Water leaves a pool robot through this part: it surrounds the propeller and forms the visible outlet on top.

Heights are from the tops of four bosses that carry it; the pump's axis is the centre.

- Bosses for 3.5 mm screws on a 40 mm radius, at 45° to the robot's axes.
- Propeller 57.4 mm across, its blades centred at height 10. Its hub and screw reach height 21.
- It passes up through a 66 mm hole in the shell, at heights 22 to 27, and a 64.8 mm hole in the deck. The deck's surface is at about 46.3 at the front of its hole, 48.2 at the sides and 48.5 at the rear.
- 14 m³/h upward, with as little loss as possible.
- An 8 mm rod must not pass the outlet.
- Sun, chlorinated water and prodding fingers.
- Quantity: 20,000 a year.

Duct and guard are one piece, so only one part has to be centred round the propeller. The bore is 59 mm at the blades, 0.8 mm outside their tips, and flares at the foot so that water turns in smoothly. Outside, the duct is 65 mm above its foot and 64 mm at the top, which passes both holes. Its top is cut at 3°, which keeps it within 1 mm of the deck's surface all round.

The outlet is 54 mm across. Seven bars at 6.4 mm pitch leave 5 mm between them and 7.1 mm at the sides, so the rod is stopped everywhere. Three bent cross bars tie them together against prodding. The bars are 4 mm deep and thin from 1.4 mm on top to 0.9 mm below, which eases the flow and lets the mould's core draw out downward.

ASA stands the sun. Four lugs on the foot take the screws, outside the duct and out of the stream.

CAD program (CadQuery, mm):

```python
"""Flow guide. The duct round the propeller, topped by the outlet grille; it stands on the pump's axis.
z = 171 is the tops of the bosses, height 0 in the brief; y runs to the robot's rear."""

import math
import cadquery as cq

GRILLE_D = 54
DUCT_D = 64
GRILLE_Z = 218.6
GRILLE_TILT = 3
GRILLE_PITCH = 6.4
GRILLE_T, GRILLE_TAPER, GRILLE_BAR, GRILLE_CROSS_BAR = 4, 3.6, 0.92, 1.3  # the bars thin out to these widths towards the propeller
IMPELLER_D = 57.4
DUCT_Z = 171
DUCT_SCREW_R = 40


def lean(h, degrees):
    return abs(h) * math.tan(math.radians(degrees))


def turned(profile):
    """A body of revolution from (radius, height) points."""
    return cq.Workplane("XZ").polyline(profile).close().revolve(360, (0, 0, 0), (0, 1, 0))


tilt = math.radians(GRILLE_TILT)
GRILLE = cq.Plane(origin=(0, 0, GRILLE_Z), xDir=(1, 0, 0), normal=(0, -math.sin(tilt), math.cos(tilt)))
GRILLE_CROSS = [[(-29, 5.5), (0, -21), (29, 5.5)], [(-19.2, 7), (-6.4, -3), (6.4, -3), (19.2, 7)], [(-19.2, 22), (-6.4, 12), (0, 17), (6.4, 12), (19.2, 22)]]


def above(offset):
    """The space over the grille's plane, moved by offset."""
    return cq.Workplane(GRILLE).workplane(offset=offset).rect(2 * DUCT_D, 2 * DUCT_D).extrude(20)


bore = IMPELLER_D / 2 + 0.8
duct_room = turned([
    (0, DUCT_Z - 1),
    (bore + 3.6, DUCT_Z - 1),
    (bore + 1, DUCT_Z + 1.6),
    (bore + 0.05, DUCT_Z + 4),
    (bore - 0.5, GRILLE_Z + 4),
    (0, GRILLE_Z + 4),
]).cut(above(-GRILLE_T))

r = DUCT_D / 2
lattice = (
    cq.Sketch()
    .circle(GRILLE_D / 2 + lean(GRILLE_T, GRILLE_TAPER))
    .rarray(GRILLE_PITCH, GRILLE_PITCH, 7, 1)
    .rect(GRILLE_BAR, DUCT_D, mode="s")
    .reset()
)
for line in GRILLE_CROSS:
    lower = [(x, y - GRILLE_CROSS_BAR / 2) for x, y in line]
    upper = [(x, y + GRILLE_CROSS_BAR / 2) for x, y in line[::-1]]
    lattice = lattice.polygon(lower + upper + lower[:1], mode="s")
lattice = lattice.clean()

base = cq.Workplane(GRILLE).workplane(offset=-GRILLE_T)
windows = [face.moved(base.plane.location) for face in lattice.faces().vals() if face.Area() > 4]
holes = base.newObject(windows).extrude(GRILLE_T + 0.5, taper=GRILLE_TAPER)

guide = (
    turned([
        (0, DUCT_Z),
        (r + 3.5, DUCT_Z),
        (r + 3.5, DUCT_Z + 3),
        (r + 0.55, DUCT_Z + 5),
        (r - 0.05, GRILLE_Z + 4),
        (0, GRILLE_Z + 4),
    ])
    .cut(above(0))
    .faces(">Z")
    .edges()
    .fillet(0.8)
)

lug = (
    cq.Workplane("XY", origin=(r - 1, 0, DUCT_Z))
    .box(DUCT_SCREW_R + 4.5 - (r - 1), 9, 2.9, centered=(False, True, False))
    .edges("|Z")
    .fillet(4)
)
for angle in (45, 135, 225, 315):
    guide = guide.union(lug.rotate((0, 0, 0), (0, 0, 1), angle))

screws = (
    cq.Workplane("XY", origin=(0, 0, DUCT_Z))
    .polarArray(DUCT_SCREW_R, 45, 360, 4)
    .circle(2)
    .extrude(4)
)
guide = guide.cut(screws).cut(duct_room).cut(holes)

result = guide
```
